- Joins a robot's elbow joint to the upper arm tube. The tube is pushed on last, when the joint's inside can no longer be reached. z = 0 is the joint's neck face, + into the tube.
- Neck: recess Ø83 H7 down to z −4, opening Ø54 for cables, eight M4 threads at least 8 deep on Ø64 from 22.5°, dowel hole Ø3 on Ø64 at 90°, O-ring 81 × 1.
- Tube: bore 82 H7 up to z 9.5, then a cone to Ø80 at z 12.5, and Ø80 beyond, where an O-ring 77 × 1.5 seals. Sixteen countersunk holes for M3 × 10 at z 5.5, from 11.25°; the wall there is 3 thick. The screws are class 10.9, zinc flake, with medium thread locker, tightened crosswise to 1.4 Nm on a dry land.
- Bending reaches 113 Nm when the elbow drive peaks.
- The connection must keep out hose water, IP66.
- Yearly need: 300.

The neck screws have to go in before the tube, and the tube has to be held from outside. So this ring has a 12 mm inner flange for the eight M4 and radial M3 threads for the tube. It is turned from 6061 tube.

The land is Ø81.99 h6, 0.01 under the bore, because the screws must draw the wall onto it without bending it far. I estimate that the sixteen screws hold 135 Nm before slipping, but 113 Nm at the loosest fit. That is no margin at the peak, and it has to be tested.

The land ends at z 9. From there a slimmer nose, Ø79.96, carries the O-ring in a groove at z 14.5, so the ring goes in past the screw holes without touching them. The radial threads, 8 mm deep, lie half a step off the M4 holes and keep 2.7 mm of metal.

The part in CadQuery (millimetres):

```python
"""Upper arm coupling."""

import cadquery as cq

SLIP = 0.04  # off the shaft of a plain pilot
EDGE = 0.4  # broken edge and lead-in
TAP_DRILL = 2.5
CLEARANCE = 4.5
GLAND = 1.2
GLAND_W = 2.1
FINE_GLAND = 0.8
FINE_GLAND_W = 1.4
DOWEL_D, DOWEL_HOLE = 3, 4.5
TIGHT = DOWEL_D - 0.02
RECESS = 4
SPIGOT = 83
LINK_PCD, LINK_COUNT, LINK_FIRST = 64, 8, 22.5
BORE, RADIAL_COUNT = 82, 16
LINK_FLANGE, COUPLING_L, COUPLING_WALL, COUPLING_GROOVE = 8, 20, 3.5, 14.5
SEAL_STEP = 2
MOUTH_L = 9.5
RADIAL_M = 3
RADIAL_Z = 5.5
RADIAL_TAP = 8
COUPLING_FIT = 0.01  # off a coupling's land, onto which the radial screws clamp the tube


def outline(corners):
    """The (radius, z) points of a turned section from its corners (diameter, z, chamfer)."""
    points, out = [cq.Vector(c[0] / 2, c[1]) for c in corners], []
    for k, corner in enumerate(corners):
        here, sides = points[k], (points[k - 1], points[(k + 1) % len(points)])
        out += [here + (side - here).normalized() * corner[2] for side in sides] if corner[2:] else [here]
    return [(p.x, p.y) for p in out]


sealed, bore, step = BORE - SEAL_STEP, LINK_PCD - 10, MOUTH_L - 0.5
fit, nose, root, skirt = BORE - COUPLING_FIT, sealed - SLIP, sealed - 2 * GLAND, sealed - 2 * COUPLING_WALL
rebate, spigot = SPIGOT - 2 * FINE_GLAND, SPIGOT - SLIP

corners = [
    (bore, -RECESS, EDGE),
    # What goes into a recess, with the rebate for its O-ring.
    (rebate, -RECESS, 0.3),
    (rebate, FINE_GLAND_W - RECESS),
    (spigot, FINE_GLAND_W - RECESS, 0.3),
    (spigot, 0),
    (fit, 0),
    (fit, step, EDGE),
    (nose, step),
    (nose, COUPLING_GROOVE),
    (root, COUPLING_GROOVE),
    (root, COUPLING_GROOVE + GLAND_W),
    (nose, COUPLING_GROOVE + GLAND_W),
    (nose, COUPLING_L, 0.6),
    (skirt, COUPLING_L, EDGE),
    (skirt, LINK_FLANGE),
    (bore, LINK_FLANGE, EDGE),
]
coupling = cq.Workplane("XZ").polyline(outline(corners)).close().revolve(360, (0, 0), (0, 1))

# neck screws
neck_screws = (
    cq.Workplane("XY", origin=(0, 0, -RECESS))
    .polarArray(LINK_PCD / 2, LINK_FIRST, 360, LINK_COUNT)
    .circle(CLEARANCE / 2)
    .extrude(RECESS + LINK_FLANGE)
)
coupling = coupling.cut(neck_screws)

# dowel
dowel_face = cq.Workplane("XY", origin=(0, LINK_PCD / 2, -RECESS))
coupling = coupling.cut(dowel_face.circle(TIGHT / 2).extrude(DOWEL_HOLE))
coupling = coupling.cut(dowel_face.circle((DOWEL_D - 0.2) / 2).extrude(DOWEL_HOLE + 0.6))

# tube screws, evenly spaced, and half a step off the neck screws
radial_face = cq.Workplane("YZ", origin=(BORE / 2, 0, RADIAL_Z))
tube_screw = (
    radial_face.circle(RADIAL_M / 2).extrude(-RADIAL_TAP)
    .union(radial_face.circle(TAP_DRILL / 2).extrude(-(RADIAL_TAP + 1.5)))
)
pitch = 360 / RADIAL_COUNT
for k in range(RADIAL_COUNT):
    coupling = coupling.cut(tube_screw.rotate((0, 0, 0), (0, 0, 1), LINK_FIRST - pitch / 2 + k * pitch))

result = coupling
```
